Design the roof of an outdoor resistor cabinet whose flat top measures 1219 x 813 mm. The front and rear walls stand 2 mm outside that top. From the centre of that top, four M12 lifting eyebolts pass through at ±585 and ±330 mm, each with a bonded seal of 22 mm outside diameter; they clamp the roof, while their pull goes into the structure beneath. Outlet slots in all four walls, from 11 to 35 mm below the top, must stay open to rising hot air yet be sheltered from rain falling at up to 60° from the vertical. The pad leaves 1500 x 1100 mm in plan, and 150 roofs are needed a year.

Rain and hot air share the same gap, so the roof has to reach out and down without closing the slots. It is a shallow tray of 2 mm galvanised sheet, laser cut, bent on four sides and powder coated.

It overhangs the top by 51 mm all round, for 1321 x 915 mm. The lips turn down 51 mm and end 49 mm below the cabinet's top, 14 mm under the lowest slot. Rain at 60° that just passes the edge falls another 28 mm while it crosses the 49 mm gap to an end wall, and 27 mm over the 47 mm gap at front and rear, so it strikes well below the slots.

The corners have round reliefs and a narrow open seam. They lie outside the walls, where a drip does no harm, so I don't weld them. The eyebolt holes are 13 mm, which leaves 4.5 mm of metal all round under each seal.

The model, in build123d:

```python
"""Roof, modelled upside down: its top face lies on z = 0, centred on the origin, and the lips rise to z = 51."""

from build123d import *

WIDTH = 1219
DEPTH = 813
SHEET = 2  # every bend has an inside radius of one thickness
KNEE = 2 * SHEET
RELIEF = 1.5
CORNER_GAP = 0.3
OVERHANG, LIP = 51, 51
EYE_X, EYE_Y = 585, 330
ROOF_HOLE = 13
BASE = (Align.CENTER, Align.CENTER, Align.MIN)


def flange(side, reach, length, height, ears=0, t=SHEET):
    """A bend and its flange for a base on z = 0; the outer face stands at `reach` toward `side` degrees."""
    with BuildPart() as bent:
        with BuildSketch(Plane.XZ), Locations((reach - 2 * t, 2 * t)):
            Circle(2 * t)
            Circle(t, mode=Mode.SUBTRACT)
            Rectangle(2 * t, 2 * t, align=(Align.MIN, Align.MAX), mode=Mode.INTERSECT)
        extrude(amount=length / 2, both=True)
        with Locations((reach - t / 2, 0, 2 * t)):
            Box(t, length + 2 * ears, height - 2 * t, align=BASE)
    return Rot(Z=side) * bent.part


def tray(length, width, heights):
    """Four flanges toward +x, +y, -x and -y, with relieved corners."""
    with BuildPart() as pan:
        with BuildSketch():
            Rectangle(length - 2 * KNEE, width - 2 * KNEE)
            with GridLocations(length - 2 * KNEE, width - 2 * KNEE, 2, 2):
                Circle(RELIEF, mode=Mode.SUBTRACT)
        extrude(amount=SHEET)
        for side, height, across, along in zip(range(0, 360, 90), heights, (length, width) * 2, (width, length) * 2):
            add(flange(side, across / 2, along - 2 * (KNEE + RELIEF), height, RELIEF + SHEET - CORNER_GAP))
    return pan.part


with BuildPart() as roof:
    add(tray(WIDTH + 2 * OVERHANG, DEPTH + 2 * OVERHANG, [LIP] * 4))
    with GridLocations(2 * EYE_X, 2 * EYE_Y, 2, 2):
        Hole(ROOF_HOLE / 2)

result = roof.part
```
